Body of a shielded RJ45 socket, 1.2 million a year, wave soldered. Datum: port centre, board top, panel face; x, y back, z up, mm.

- Plug, IEC 60603-7: mouth 11.9 x 6.8, floor z = 2.9; latch slot above it 6.3 wide to z = 11.3, 4.06 to 13; catch at y = 2.4. Pull: 50 N.
- Eight contacts, pitch 1.02, 0.45 wide: tips from y = 3.1 push up at z = 2.2; arms reach z = 5.4 behind.
- Their carrier slides in from the rear, y = 22.4 to 7: 10.3 wide, tongues 11.9 x 0.8 at z = 1.4, flaring 0.5° a side rearward; barbs 11.4 across end at y = 20.
- Foil screen: inside 16.2 x 14.2, front inside at y = 0.2; side tabs 3 high at z = 6.3, x = ±6.05, reach y = 5.9.
- Board: 1.6 thick, from y = 2, holes 2.2 at (±6.6, 7); contact tails reach z = -2.6. Panel sill: up to z = 1, y = 1.5.

Solder heat and a 50 N latch load call for a stiff, heat-resistant plastic: flame-retardant PBT with 30% glass, injection moulded.

The latch bears on two shoulders, each 1.7 mm high and 2.2 mm deep, so 25 N shears each at 25 / (1.7 x 2.2) = 7 MPa. The rear is open, so a core can form the catch behind them. Pockets beside the latch keep the walls near 1 to 1.4 mm.

The carrier runs in closed grooves and cannot lift. Notches catch its barbs.

Each contact tip has its own 0.55 mm slit under a 0.7 mm lip. The teeth between slits are only 0.47 mm thick and thin to 0.27 mm over their last 0.6 mm, where the slits flare, so they are kept 2.4 mm long to fill.

Under the front, a step 1.5 mm high clears the panel's sill.

Two diamond pegs, 2.6 mm across corners, crush into the 2.2 mm holes. They are 3.4 mm long and so enter the board 0.8 mm before the contact tails.

The model, in CadQuery:

```python
"""Jack housing."""

import math

import cadquery as cq

BOARD_FRONT = 2.0
JACK_W, JACK_H, JACK_REAR, JACK_R, CHIN, DRAFT = 16.1, 14.2, 22.4, 0.4, 1.5, 0.5
MOUTH_W, MOUTH_H, FLOOR = 11.9, 6.8, 2.9
LATCH_W, LATCH_Z, LEVER_W, LEVER_Z = 6.3, 11.3, 4.06, 13.0
CATCH_Y, STOP_Y, NOSE_Z, CORE_R = 2.4, 9.2, 5.5, 0.25  # a latched plug has 0.9 of end play
CHAMBER_Y, CHAMBER_W, CHAMBER_Z = 10.5, 13.6, 13.1
POCKET_X, POCKET_Y, POCKET_Z, POCKET_W, POCKET_H = 5.45, 1.4, 11.85, 2.5, 2.2  # coring
GROOVE_W, GROOVE_H, GROOVE_Y = 13.0, 3.4, 6.5  # room for the shield's tabs
PEG_X, PEG_Y, PEG_D, PEG_L, PEG_TAPER = 6.6, 7.0, 2.6, 3.4, 5.0  # diamond pegs, which enter before the tails
SLIT_W, SLIT_Y, SLIT_MOUTH, SLIT_LEAD, LIP_Y, LIP_Z = 0.55, 2.8, 0.75, 0.6, 4.0, 2.2  # a slit for each contact's tip
COMB_Y, COMB_Z = 5.2, 1.5  # the teeth are short, so that they fill; a pressed contact's ramp stays between them
RAIL_Y = 7.0
RAIL_W = 10.4
RAIL_H = 6.0
TONGUE_W, TONGUE_H, TONGUE_Z = 12.0, 0.9, 1.4
BARB_X, BARB_Y, BARB_L, PLAY = 5.7, 20.0, 2.5, 0.2
CONTACT_PITCH = 1.02
SHORT_Y = 17.5
LONG_Y = 20.0
FOIL_T = 0.2
FOIL_R = 0.2
SHIELD_W = 16.6
TAILS = [((3.5 - i) * CONTACT_PITCH, (SHORT_Y, LONG_Y)[i % 2]) for i in range(8)]  # pins 1 to 8
MOUTH_Z = FLOOR + MOUTH_H / 2


def mirrored(half):
    """The same corners on the other side of u = 0, in the opposite order."""
    return [(-u, *rest) for u, *rest in reversed(half)]


def section(width, height, radius):
    """A rectangle, with round corners if it has a radius."""
    sketch = cq.Sketch().rect(width, height)
    return sketch.vertices().fillet(radius).reset() if radius else sketch


def drafted(y, end, width, height, z, radius=0, draft=DRAFT):
    """A block centred on height z, which widens by the draft from depth y to depth end."""
    grow = abs(end - y) * math.tan(math.radians(draft))
    start = section(width, height, radius)
    finish = section(width + 2 * grow, height + 2 * grow, radius + grow if radius else 0)
    return (
        cq.Workplane("XZ", origin=(0, y, z))
        .placeSketch(start, finish.moved(cq.Location(cq.Vector(0, 0, y - end))))
        .loft()
    )


def rail():
    """The insert's way into the housing: a tongue on each side runs in a closed groove, drafted along its length."""
    way = drafted(RAIL_Y, JACK_REAR, RAIL_W, 2 * RAIL_H, 0)
    return way.union(drafted(RAIL_Y, JACK_REAR, TONGUE_W, TONGUE_H, TONGUE_Z))


def plug_room():
    """The mouth of the jack, as deep as the catch, the tabs' grooves and the plug's stop."""
    room = drafted(STOP_Y, FOIL_T, MOUTH_W, MOUTH_H, MOUTH_Z)
    room = room.union(drafted(GROOVE_Y, FOIL_T, GROOVE_W, GROOVE_H, MOUTH_Z))
    for width, top in (LATCH_W, LATCH_Z), (LEVER_W, LEVER_Z):
        room = room.union(
            cq.Workplane("XY", origin=(0, FOIL_T, MOUTH_Z))
            .box(width, CATCH_Y - FOIL_T, top - MOUTH_Z, centered=(True, False, False))
        )
    return room


def underside_room():
    """The step over the window's sill, the notches for the insert's barbs, and the well with the slits, which end under a lip."""
    room = cq.Workplane("XY").box(SHIELD_W, BOARD_FRONT, CHIN, centered=(True, False, False))
    room = room.union(
        cq.Workplane("XY", origin=(0, BARB_Y - BARB_L - PLAY, 0))
        .box(2 * BARB_X + PLAY, BARB_L + 2 * PLAY, TONGUE_Z, centered=(True, False, False))
    )
    for y, height in (SLIT_Y, COMB_Z), (COMB_Y, FLOOR):
        room = room.union(
            cq.Workplane("XY", origin=(0, y, 0))
            .box(2 * TAILS[0][0] + SLIT_MOUTH, RAIL_Y - y, height, centered=(True, False, False))
        )
    half = [(SLIT_W / 2, LIP_Y), (SLIT_W / 2, COMB_Y - SLIT_LEAD), (SLIT_MOUTH / 2, COMB_Y)]
    slit = cq.Workplane("XY").polyline(half + mirrored(half)).close().extrude(FLOOR)
    slit = slit.union(
        cq.Workplane("XY", origin=(0, SLIT_Y, 0))
        .box(SLIT_W, LIP_Y - SLIT_Y, LIP_Z, centered=(True, False, False))
    )
    for x, _ in TAILS:
        room = room.union(slit.translate((x, 0, 0)))
    return room


# twice the height, of which the upper half is kept
body = drafted(FOIL_T, JACK_REAR, JACK_W, 2 * JACK_H, 0, JACK_R, -DRAFT)
body = body.faces("<Y").edges().chamfer(FOIL_R)
body = body.intersect(
    cq.Workplane("XY").box(2 * JACK_W, 2 * JACK_REAR, 2 * JACK_H, centered=(True, False, False))
)
body = body.cut(underside_room()).cut(plug_room()).cut(rail())

for y, width, low, high in (CATCH_Y, LATCH_W, NOSE_Z, LEVER_Z), (CHAMBER_Y, CHAMBER_W, FLOOR, CHAMBER_Z):
    body = body.cut(drafted(y, JACK_REAR, width, high - low, (low + high) / 2, CORE_R))

pocket = drafted(POCKET_Y, CHAMBER_Y, POCKET_W, POCKET_H, POCKET_Z, CORE_R)
for x in (-POCKET_X, POCKET_X):
    body = body.cut(pocket.translate((x, 0, 0)))

pegs = (
    cq.Workplane("XY")
    .pushPoints([(-PEG_X, PEG_Y), (PEG_X, PEG_Y)])
    .polygon(4, PEG_D)  # its corners crush in the board's hole
    .extrude(-PEG_L, taper=PEG_TAPER)
)

result = body.union(pegs)
```
